Metal dust must be kept out of a hollow steel ram that hangs over a cutting table, so its open lower end needs a closure, 1,500 a year. From the ram's end face, the seat is 20 mm H7 and 5 mm deep, with a 0.3 mm chamfer at its mouth, and ends in a step down to 19 mm; the wall round it is only 2.5 mm thick, and its outside is ground to run with 0.03 mm of play in a bush and must not swell. Nothing may stand out below the end face, no working load acts on the closure, and it must stay in place from -10 to 65 °C.

A solid disc pressed in hard enough to stay would push the ram's thin wall outward. A cup gives way instead: its skirt is about 1 mm thick and takes up most of the press.

It is turned from 6061-T6 bar, which is softer than the steel round it, and its cup is bored flat, as the 5.4 mm point of an 18 mm drill would pierce the floor. The gripping band is 20.055 mm across. With both parts at their loosest limits, 0.013 mm of press remains; at -10 °C the aluminium shrinks about 0.007 mm more than the steel, so it still holds.

The floor is 1.2 mm thick and stiff, so it must not grip. The outer 2 mm of the plug are therefore relieved to 19.9 mm, and only the open skirt beyond them touches the seat. A 0.3 mm chamfer leads the skirt in. The plug is 5 mm high, the depth of the seat, so it stops on the step with its floor flush with the ram's end.

CAD program (OpenSCAD, mm):

```openscad
// Ram plug.

$fn = 96;

EDGE = 0.3;
PLUG_D = 20;
PLUG_H = 5;
PLUG_PRESS = 0.055;
// only its thin skirt grips, so the ground ram keeps its size
PLUG_BORE = 18;
PLUG_FLOOR = 1.2;
PLUG_RELIEF_D = 19.9;
PLUG_RELIEF_H = 2;

module plug() {
    press_r = (PLUG_D + PLUG_PRESS) / 2;

    rotate_extrude()
        polygon([
            [0, 0],
            [PLUG_RELIEF_D / 2, 0],
            [PLUG_RELIEF_D / 2, PLUG_RELIEF_H],
            [press_r, PLUG_RELIEF_H],
            [press_r, PLUG_H - EDGE],
            [press_r - EDGE, PLUG_H],
            [PLUG_BORE / 2, PLUG_H],
            [PLUG_BORE / 2, PLUG_FLOOR],
            [0, PLUG_FLOOR]
        ]);
}

plug();
```
